- One of a pair that joins a camera gimbal's pan frame, above, to its roll motor, behind and below. Datum: pan axis and ground; y back, z up.
- Upper clamps: bore 22 mm, 10 mm long, centred at y = -40 and 40, z = 411.
- Rear clamps: same bore and length, centred at z = 237 and 157, y = 226.
- The tube slides 8 mm each way in the upper clamps for balance.
- Leads of 2.5 mm run inside. They pass through rubber grommets for 9 mm holes, underneath at y = 84 and in front at z = 285.
- Load: a rear leg at y = 234 can push up with 350 N, shared by both tubes.
- 600 a year.

One bent tube does the work of two tubes and a corner joint, and leaves a smooth way for the leads. It is 22 mm across with a 1.5 mm wall, bent once to a 66 mm radius, three diameters. The 6061 is bent in the T4 temper over a mandrel and then aged to T6.

The upper run starts at y = -53. That is 8 mm beyond the front clamp, so the clamp stays full when the tube is slid back. The rear run ends flush with its lower clamp, at z = 152.

Both grommet holes lie on the inside of the bend and on straight lengths. The one underneath, at y = 84, is the weak place: 175 N at 150 mm bends the tube with 26 N m, about 90 MPa beside the hole before any local peak. T6 yields at about 240 MPa.

CAD program (FreeCAD, mm):

```python
"""Pan tube, aluminium 6061-T6. y and z are from the brief's datum; x is from the tube's own middle, which stands 42 mm to one side of the pan axis."""

import math

import FreeCAD as App
import Part
from FreeCAD import Vector

Y = Vector(0, 1, 0)
Z = Vector(0, 0, 1)
MOUNT_Z = 7
GROMMET_HOLE = 9
PAN_Z = 452
CAMERA_Z = 197
ROLL_Y = 218
HEAD_Y, PAN_TRIM = -33, 8  # the pan tubes are slid forward in their clamps until the pan axis balances; so much is left to trim either way
TUBE_D = 22
TUBE_WALL = 1.5
TUBE_DROP = 34
TUBE_BEND = 66
CHEEK_T = 10
CHEEK_AT = 40
TUBE_Z, TUBE_Y, TUBE_END = PAN_Z - MOUNT_Z - TUBE_DROP, HEAD_Y + ROLL_Y + MOUNT_Z + TUBE_DROP, CHEEK_AT + CHEEK_T / 2
TUBE_FRONT = -TUBE_END - PAN_TRIM
TUBE_PORT_Y = 84
TOWER_Z = 88


def drill(shape, d, depth, places):
    """Drill into the faces at places, each a point and the way out of the face."""
    for point, way in places:
        # the drill starts 1 mm clear of the face
        shape = shape.cut(Part.makeCylinder(d / 2, depth + 1, point - way * depth, way))
    return shape


TUBE_PORTS = [(Vector(0, TUBE_PORT_Y, TUBE_Z - TUBE_D / 2), -Z), (Vector(0, TUBE_Y - TUBE_D / 2, CAMERA_Z + TOWER_Z), -Y)]

front = Vector(0, TUBE_FRONT, TUBE_Z)
bend_start = Vector(0, TUBE_Y - TUBE_BEND, TUBE_Z)
bend_middle = Vector(0, TUBE_Y - TUBE_BEND, TUBE_Z - TUBE_BEND) + (Y + Z) * (TUBE_BEND * math.sqrt(0.5))
bend_end = Vector(0, TUBE_Y, TUBE_Z - TUBE_BEND)
bottom = Vector(0, TUBE_Y, CAMERA_Z - TUBE_END)
path = Part.Wire([
    Part.LineSegment(front, bend_start).toShape(),
    Part.Arc(bend_start, bend_middle, bend_end).toShape(),
    Part.LineSegment(bend_end, bottom).toShape(),
])

outside = path.makePipeShell([Part.Wire(Part.makeCircle(TUBE_D / 2, front, Y))], True, False)
inside = path.makePipeShell([Part.Wire(Part.makeCircle(TUBE_D / 2 - TUBE_WALL, front, Y))], True, False)
tube = outside.cut(inside)
tube = drill(tube, GROMMET_HOLE, 4, TUBE_PORTS)

result = tube
Part.show(result)
```
